Needed: the left support that lifts a computer deck above a model truck's tub; its opposite number stands on the right. Origin: centreline, level with the tub's seats, at the front tub screw; x to the left, y rearward, z up, in mm.

- Tub: two seats, 8.5 in diameter, at x 54, y 0 and 86, for 2.9 mm screws from above.
- Deck: underside at z 39.5, edge at x 32; 3 mm screws from above at x 28, y 58 and 112.
- Computer case: ears with their undersides at z 42.5, held by 2.9 mm screws at x 37, y 50 and 110. Its side wall is at x 33.
- A modem hangs under the deck out to x 23. Electronics and leads fill the space below and need access.
- Landing: 26 N down on this frame; knocks also push it lengthwise.
- 25 a year.

The deck's screws stand 26 mm further in than the tub's seats, so the frame must reach up and inward, round the electronics. I use two rails joined by one rib and two struts, which leaves the side open to the leads.

The rib takes the vertical load. It is 7 mm thick and about 10 mm wide, and even alone it sees only 26 × 27 / (7 × 10² / 6) = 6 MPa. But its foot stands 4 mm behind the rear seat, so the lower rail, 9 × 4 mm, must pass that moment on in twist: about 26 × 26 / (0.25 × 9 × 4²) = 19 MPa in shear, where PA12 bears some 28 MPa. That short neck, not the rib, is the weak spot; the struts, and the deck that ties both frames together, relieve it. The two round struts, 4.6 and 4.2 mm thick, slope to meet under the front of the deck; with the lower rail they form a triangle against lengthwise knocks.

The upper rail is 8 mm deep, for the deck screws' grip, and starts at x 24, just outside the modem. Posts rise 3 mm beside the deck to meet the case's ears, so the case is screwed straight to the frame.

An open shape like this, in small numbers, suits sintered PA12.

The part in CadQuery (millimetres):

```python
"""Left side frame. The origin here lies 120 mm ahead of the brief's and 92 mm below it; the axes are the same."""

import math
import cadquery as cq

PILOT = 2.3
CLEAR = 3.2
TUB_W = 60
TUB_TOP = 92
FRAME_X, FRAME_SCREWS_Y = 54, (120, 206)
DECK_Z, DECK_T = 131.5, 3
DECK_SCREWS = [(28, y) for y in (178, 232)]
TRAY_SCREWS = [(37, y) for y in (170, 230)]
BOX_W = 33


def rod(a, b, d):
    way = cq.Vector(*b) - cq.Vector(*a)
    return cq.Workplane(cq.Plane(origin=a, normal=way)).circle(d / 2).extrude(way.Length)


def outline(points):
    """A polygon, listed anticlockwise; a third number rounds that corner with a radius of its own."""
    corners = [p[:2] for p in points]
    sketch = cq.Sketch().polygon([*corners, corners[0]])
    for p in points:
        if len(p) > 2:
            sketch = sketch.reset().vertices(cq.selectors.NearestToPointSelector((p[0], p[1], 0))).fillet(p[2])
    return sketch.reset()


def belt(a, b, y, ra, rb):
    """The shape inside a taut belt round two discs at x = a and x = b."""
    c = (ra - rb) / (b - a)
    s = math.sqrt(1 - c * c)
    return (
        cq.Workplane("XY", origin=(0, y, DECK_Z - 8))
        .moveTo(a + ra * c, -ra * s)
        .lineTo(b + rb * c, -rb * s)
        .threePointArc((b + rb, 0), (b + rb * c, rb * s))
        .lineTo(a + ra * c, ra * s)
        .threePointArc((a - ra, 0), (a + ra * c, -ra * s))
        .close()
        .extrude(8)
    )


RAIL_T = 4

x = DECK_SCREWS[-1][0]

web = (
    cq.Workplane("XZ", origin=(0, 214, 0))
    .placeSketch(outline([
        (BOX_W + 0.6, DECK_Z), (x, DECK_Z), (x, 125), (34, 125, 5), (43, 119, 15), (49, 104, 20),
        (50, TUB_TOP), (TUB_W, TUB_TOP), (TUB_W, 102, 20), (53, 124, 20), (42, 138, 10), (BOX_W + 0.6, 140),
    ]))
    .extrude(-7)
)
tub_rail = (
    cq.Workplane("XY", origin=(FRAME_X, 166, TUB_TOP))
    .rect(9, 104)
    .extrude(RAIL_T)
    .edges("|Z")
    .fillet(2)
)
deck_rail = (
    cq.Workplane("XY", origin=(x, 201.5, DECK_Z - 8))
    .rect(8, 71)
    .extrude(8)
    .edges("|Z")
    .fillet(2)
)

frame = (
    web.union(tub_rail)
    .union(deck_rail)
    .union(rod((FRAME_X - 0.5, 130, TUB_TOP + 2.2), (x + 0.5, 170, DECK_Z - 4), 4.6))
    .union(rod((FRAME_X - 0.5, 194, TUB_TOP + 2.2), (x + 0.5, 171.5, DECK_Z - 4.5), 4.2))
)

# posts for the computer's tray
for sx, y in TRAY_SCREWS:
    frame = frame.union(belt(x, sx, y, 3.6, 4))
    frame = frame.union(rod((sx, y, DECK_Z), (sx, y, DECK_Z + DECK_T), 7.6))

frame_holes = (
    cq.Workplane("XY", origin=(0, 0, TUB_TOP))
    .pushPoints([(FRAME_X, y) for y in FRAME_SCREWS_Y])
    .circle(CLEAR / 2)
    .extrude(RAIL_T)
)
tray_holes = (
    cq.Workplane("XY", origin=(0, 0, DECK_Z - 8))
    .pushPoints(TRAY_SCREWS)
    .circle(PILOT / 2)
    .extrude(8 + DECK_T)
)
deck_holes = (
    cq.Workplane("XY", origin=(0, 0, DECK_Z - 8))
    .pushPoints(DECK_SCREWS)
    .circle(PILOT / 2)
    .extrude(8)
)

result = frame.cut(frame_holes).cut(tray_holes).cut(deck_holes)
```
